Each steering unit of a vehicle is bolted under a welded frame at three ears. The frame is not machined, so the gap at each ear differs; it is about 3 mm on average, and has to be filled to level the unit.
- Contact area at an ear: 76 mm wide across, reaching 23 mm inward and 20 mm outward from the line of the bolts. Its two outer corners are rounded to 12 mm.
- Two M12 bolts on that line, 40 mm apart, pass through.
- Load: the bolts clamp with about 70 kN, and the vehicle can add 32 kN on one ear.
- It must not rust or creep, or the unit goes out of level.
- 360 places a year, each with its own thickness.

Only the thickness varies, so the outline should be simple and cheap to repeat. It is a rectangle of 36 × 72 mm with 5 mm corners, laser-cut from stainless sheet. Its sides stay at least 2 mm inside the contact area, and its two outer corners end level with the ear's rounding, within 0.1 mm.

Two 13.5 mm holes, 40 mm apart, take the bolts. They leave 2,285 mm² of steel, and 102 kN on that is 45 MPa. 304 neither creeps nor rusts at that pressure, and it needs no coating, which would crush and change the level.

The standard piece is 3.04 mm thick, for the average gap. The same outline is cut from other sheets, so the fitter picks from a set in steps.

The part in CadQuery (millimetres):

```python
"""Carrier shim."""

import cadquery as cq

T3 = 3.04
CLEAR = {3: 3.4, 4: 4.5, 5: 5.5, 6: 6.6, 8: 9, 10: 11, 12: 13.5, 16: 17.5}  # clearance holes, ISO 273
SIDES = (-1, 1)
EAR_BOLTS = (203, 20)
CARRIER_SHIM = (36, 72)


def make_carrier_shim():
    return (
        cq.Workplane("XY")
        .rect(*CARRIER_SHIM)
        .extrude(T3)
        .edges("|Z")
        .fillet(5)
        .cut(
            cq.Workplane("XY")
            .pushPoints([(0, s * EAR_BOLTS[1]) for s in SIDES])
            .circle(CLEAR[12] / 2)
            .extrude(T3)
        )
    )


result = make_carrier_shim()
```
